At mid-length, the two side plates of a robot's lower hull need a tie near the bottom. The same piece must back the seam where two 3 mm underside sheets meet, so that screws and sealant can close it. Ten a year.

The plates are 12 mm thick, with inner faces 316 mm apart. Take heights from their lower edge, which is also where the sheets lie. Two drive plates, side by side, hang over the middle with their lower edges at 21 mm. Lengthwise there is plenty of room.

When the laden robot stands on two opposite corners, its tracks try to spread the plates at the bottom, and the tie is pulled with about 1 kN. The hull is dry inside, but the seam is splashed from below.

A solid bar does both jobs: flat bar of 6061-T6, milled to 316 × 44 × 16 mm. The length sets the distance between the side plates, so both ends are machined. At 16 high it stays 5 mm under the drive plates.

The 1 kN pull is small: over 44 × 16 mm it is under 2 MPa. Two M5 screws in each end take about 500 N each, and being 24 mm apart they also stop the bar from turning.

The width comes from the seam. Each sheet gets a row of four M5 threads, 12 mm from the middle, with 7.5 mm of metal left to the bar's edge. The outermost threads are 48 mm from the ends, well clear of the end screws' holes.

CAD program (CadQuery, mm):

```python
"""Cross member. y is up and z runs from side plate to side plate; the plates' lower edge lies at y = -83."""

import cadquery as cq

METRIC = {3: (0.5, 3.4, 5.5, 5.7, 1.65, 2.5), 4: (0.7, 4.5, 7, 7.6, 2.2, 3), 5: (0.8, 5.5, 8.5, 9.5, 2.75, 4),
          6: (1, 6.6, 10, 10.5, 3.3, 5), 8: (1.25, 9, 13, 14, 4.4, 6), 10: (1.5, 11, 16, 17.5, 5.5, 8),
          12: (1.75, 13.5, 18, 21, 6.6, 10)}
SIDE_IN = 158
NOSE_R = 83
KEEL_W, KEEL_H, KEEL_SCREW_X, KEEL_SCREW_Z = 44, 16, 12, (-110, -37, 37, 110)
UP = (0, 0, 1)
DOWN = (0, 0, -1)


def facing(point, way):
    """A plane whose normal points that way, with its x along the part's x."""
    return cq.Plane(origin=point, xDir=(1, 0, 0), normal=way)


def drilled(body, plane, points, d, depth):
    return body.cut(cq.Workplane(plane).pushPoints(points).circle(d / 2).extrude(-depth))


def tapped(body, plane, points, m, depth):
    """A blind thread at its major diameter, with its tap drill 2.5 pitches deeper."""
    pitch = METRIC[m][0]
    body = drilled(body, plane, points, m, depth)
    return drilled(body, plane, points, round(m - pitch + 0.01, 1), depth + 2.5 * pitch)


KEEL_Y = KEEL_H / 2 - NOSE_R
KEEL_HOLES = [(s * KEEL_SCREW_X, 0) for s in (-1, 1)]
SEAM_SCREWS = [(s * KEEL_SCREW_X, z) for s in (1, -1) for z in KEEL_SCREW_Z]

keel = cq.Workplane("XY").box(KEEL_W, KEEL_H, 2 * SIDE_IN).translate((0, KEEL_Y, 0))
keel = tapped(keel, facing((0, KEEL_Y, SIDE_IN), UP), KEEL_HOLES, 5, 15)
keel = tapped(keel, facing((0, KEEL_Y, -SIDE_IN), DOWN), KEEL_HOLES, 5, 15)
keel = tapped(keel, facing((0, -NOSE_R, 0), (0, -1, 0)), SEAM_SCREWS, 5, 10.5)

result = keel
```
